- One of two upright walls that hold the pilot camera in a quadcopter's nose.
- Datum: x forward as in the frame, y from the top plate's inner face toward the lower plate.
- Standoffs 28 mm long keep the plates apart. They stand in line with the wall at x = 28 and 68 and leave it x = 30.9 to 65.1.
- Slots 5.6 × 2.1 mm: in the top plate (2 mm thick, another part lying on its outside) at x = 60.2 and 35.4; in the lower plate (2.5 mm) at x = 60.2.
- The camera tilts about (52.8, 12.8). A soft holder enters the wall there. Its outline from that axis has corners (0, −8), (±3.2, 1), (±6.1, 6.9), (0, 9.8), rounded and turned 20° clockwise.
- The wall must not rattle, and has no screws of its own.
- 600 a year.

With no screws allowed, the standoffs' own screws have to clamp the wall. I make it 28.2 mm high between shoulders, 0.1 mm beyond the standoffs at each end, so the plates nip it as they are tightened. With only 0.04 mm at each end that is not sure: with a standoff 0.1 mm long and a wall routed 0.05 mm low, the wall is 0.07 mm short and rattles. At 28.2 mm the same wall still stands 0.05 mm over. With a standoff 0.1 mm short and a wall 0.05 mm high it stands 0.35 mm over, and the two plates together bend by that much at their screws to take it up, the thinner top plate more than the lower. So buy the standoffs to 28 ± 0.1 mm, and rout the height to ± 0.05 mm.

It is routed from 2 mm phenolic laminate, which fits the slots with 0.1 mm of play. Sheet sold as 2 mm can be more than 2.1 mm thick and would not enter them, so gauge it first and rout none over 2.05 mm. The tabs into the top plate are 1.8 mm long and stay below its outer face, clear of the part lying there. The lower one is 2.5 mm and ends flush. A cutter leaves a radius at a tab's root that would hold the shoulder off, so 1.2 mm holes relieve those corners.

The ends at x = 31.2 and 64.8 leave 0.3 mm to each standoff. The window follows the holder's outline, which is not round, so the holder cannot turn when the camera is tilted. Notches in the edges take out spare sheet.

The part in OpenSCAD (millimetres):

```openscad
// Camera side plate.

$fn = 96;

TOP_T = 2.0;
MAIN_T = 2.5;
ARM_T = 5.5;
SIDE_T = 2.0;  // gauge the wall's sheet: 2.05 at most, for slots of 2.1
REAR_POST_L = 20.0;
FRONT_POST_L = REAR_POST_L + MAIN_T + ARM_T;
FRONT_TAB_X = 60.2;
REAR_TAB_X = 35.4;
TAB_L = 5.5;
RELIEF_D = 1.2;
TOP_TAB_H = TOP_T - 0.2;  // stays short of the action camera mount
SIDE_REAR = 31.2;
SIDE_FRONT = 64.8;
SIDE_NIP = 0.1;  // each shoulder stands this far beyond the standoffs, so that their screws clamp the cage even if one is 0.1 long
SIDE_H = FRONT_POST_L + 2 * SIDE_NIP;

// Corners are [x, y, radius]
SIDE_ARCH = [[39.6, 0, 0.5], [42, 4, 5], [51.5, 4, 10], [56, 0, 0.5]];
SIDE_FRONT_NOTCH = [[SIDE_FRONT, 7.8, 1], [61.7, 10.8, 2], [61.9, 20.2, 1.5], [SIDE_FRONT, 21.2, 1]];
SIDE_VENT = [[55, SIDE_H, 1], [50.3, 24.6, 3], [43.8, 24.6, 3], [39.5, SIDE_H, 1]];
SIDE_REAR_NOTCH = [[SIDE_REAR, 21.6, 1], [34.6, 20.6, 2], [37.6, 17.3, 2], [37.6, 14.2, 2], [SIDE_REAR, 8.2, 1]];
PIVOT = [52.8, 12.8];  // the FPV camera's tilt axis
PIVOT_LEAN = 20.0;     // the middle of its tilt
INSERT_OUTLINE = [[0, -8, 1.9], [3.2, 1, 15], [6.1, 6.9, 1.6], [0, 9.8, 9], [-6.1, 6.9, 1.6], [-3.2, 1, 15]];

function unit(v) = v / norm(v);
function xy(c) = [c[0], c[1]];

// The points of the arc that rounds corner p, between its neighbours a and b.
function rounded(a, p, b, r) =
    r == 0 ? [p] :
    let (
        u = unit(a - p),
        v = unit(b - p),
        angle = acos(u * v),
        centre = p + unit(u + v) * r / sin(angle / 2),
        start = p + u * r / tan(angle / 2) - centre,
        from = atan2(start[1], start[0]),
        sweep = (180 - angle) * sign(cross(p - a, b - p)),
        n = max(2, ceil(abs(sweep) * $fn / 360))
    )
    [for (i = [0 : n]) centre + r * [cos(from + sweep * i / n), sin(from + sweep * i / n)]];

// A polygon with rounded corners.
module profile(corners) {
    n = len(corners);
    polygon([
        for (i = [0 : n - 1])
            each rounded(xy(corners[(i + n - 1) % n]), xy(corners[i]), xy(corners[(i + 1) % n]), corners[i][2])
    ]);
}

// The corners of a tab, in the order in which an anticlockwise outline meets them.
function tab(x, y, height) =
    let (half = sign(height) * TAB_L / 2)
    [[x + half, y, 0], [x + half, y + height, 0.3], [x - half, y + height, 0.3], [x - half, y, 0]];

// Centres of the corner reliefs that let the side plate's shoulders seat beside its tabs.
function tab_roots() =
    let (
        out = RELIEF_D / 2 / sqrt(2),
        roots = [[REAR_TAB_X, -out], [FRONT_TAB_X, -out], [FRONT_TAB_X, SIDE_H + out]]
    )
    [for (root = roots, side = [1, -1]) root + [side * (TAB_L / 2 + out), 0]];

SIDE_OUTLINE = [
    [SIDE_REAR, 0, 0],
    each tab(REAR_TAB_X, 0, -TOP_TAB_H),
    each SIDE_ARCH,
    each tab(FRONT_TAB_X, 0, -TOP_TAB_H),
    [SIDE_FRONT, 0, 0],
    each SIDE_FRONT_NOTCH,
    [SIDE_FRONT, SIDE_H, 0],
    each tab(FRONT_TAB_X, SIDE_H, MAIN_T),
    each SIDE_VENT,
    [SIDE_REAR, SIDE_H, 0.5],
    each SIDE_REAR_NOTCH
];

module plate() {
    linear_extrude(SIDE_T)
        difference() {
            profile(SIDE_OUTLINE);
            for (root = tab_roots())
                translate(root) circle(d = RELIEF_D);
            translate(PIVOT) rotate(-PIVOT_LEAN) profile(INSERT_OUTLINE);
        }
}

plate();
```
